- Keeps nitrogen apart from mineral oil in a steel bottle. Datum: the clamping face inside the bottle's top; depths go down.
- A gas stem, 24 mm thick, has a 30.5 mm flange whose upper face is at 4. The bladder's neck is bonded there and clamped between flange and bottle.
- The clamping face is the floor of a recess 31 mm across and 2 deep.
- Below it, the bottle slopes out at 39 degrees to its axis, to a 71 mm bore.
- An oil valve with a 24 mm head stands at 122; the bladder pushes it shut.
- It goes in folded through a 35 mm mouth.
- Charge 12 bar, oil to 50 bar (or 52 and 180), -20 to 80 °C. It must hold 330 cm³ or more when spread.
- If gas is lost, oil presses it on a 2 mm hole in the stem.
- 4,000 a year.

Nitrile stands the oil and the temperatures. I mould it in one piece, since a seam would be flexed at every fold. The core is loose segments that come out one by one through the neck.

The wall is 2 mm, thin enough to fold through the mouth. Over the 2 mm hole, 180 bar shears it at 4.5 MPa, so it must never run without gas. The tip is 4 mm thick, because it lands on the valve each time.

As moulded, the bag is 67 mm across below the shoulder and 65 near the tip. That leaves 2 mm to the bore at the top, so it goes in freely, and the charge has to stretch it by less than a tenth to reach the wall.

The neck is 23.6 mm inside, a light grip on the stem. Its 28.4 mm bead is 4.9 mm high and is squeezed to 4, or 18%, with room in the recess to bulge. Its upper corners are rounded by 1 mm.

The model, in build123d:

```python
"""Bladder. Seamless; its neck is buttoned over the stem's flange, which squeezes the bead into the shell's recess.
Drawn as moulded: the precharge spreads it to the wall and the oil folds it.
Z goes up from the face of the bottle's mouth; the clamping face, from which the brief counts depths, is at 150"""

from math import radians, tan
from build123d import *

SHELL_D = 87
SHOULDER_Z, SHOULDER_ANGLE, SHOULDER_R = 134, 39, 24
WALL = 8
CEILING = 148
RECESS_H = 2
RING_SEAT = 11.5
PORT_NUT_H = 8
SPACER_H = 4.5
RING_H = 7
CUSHION_H = 2
PORT_L = 24.5
SHELL_AT = PORT_L + PORT_NUT_H + SPACER_H
PORT_TOP = SHELL_AT + RING_SEAT + RING_H + CUSHION_H
SEAT = 2
LIFT = 4
POPPET_H = 5.5
POPPET_AT = PORT_TOP - SEAT + LIFT
RUBBER, BLADDER_GAP, BLADDER_TAPER, BLADDER_END_R, BLADDER_TOP_R, TIP_PAD = 2, 2, 1, 22, 6, 4
BLADDER_Z = POPPET_AT + POPPET_H + 0.5 - SHELL_AT
NECK_D, BEAD_D, BEAD_R, BEAD_SQUEEZE = 23.6, 28.4, 1, 0.9


def profile(*corners):
    """A half section through (radius, z) corners; a third number rounds that corner."""
    with BuildSketch(Plane.XZ) as half:
        Polygon(*[c[:2] for c in corners], align=None)
        for r, z, radius in (c for c in corners if len(c) == 3):
            fillet(half.vertices().sort_by_distance((r, z))[0], radius)
    return half.sketch


def shoulder(depth, top, radius):
    """Corners of the surface at this depth under the shell's skin, from the barrel to a flat at height top."""
    r, high = SHELL_D / 2 - depth, SHOULDER_Z - depth * tan(radians(SHOULDER_ANGLE / 2))
    return [(r, high, SHOULDER_R - depth), (r - (top - high) * tan(radians(SHOULDER_ANGLE)), top, radius)]


def bag(wall, pad):
    """Corners of the bladder's outside, or at this depth within it, from the tip to the flat round the neck."""
    upper = shoulder(WALL + BLADDER_GAP + wall, CEILING - wall, BLADDER_TOP_R - wall)
    return [(0, BLADDER_Z + pad), (upper[0][0] - BLADDER_TAPER, BLADDER_Z + pad, BLADDER_END_R - pad), *upper]


neck, top = NECK_D / 2, CEILING + RECESS_H + BEAD_SQUEEZE
with BuildPart() as bladder:
    revolve(profile(*bag(0, 0), (BEAD_D / 2, CEILING), (BEAD_D / 2, top, BEAD_R), (neck, top, BEAD_R),
                    (neck, CEILING - RUBBER), *bag(RUBBER, TIP_PAD)[::-1]))

result = bladder.part
```
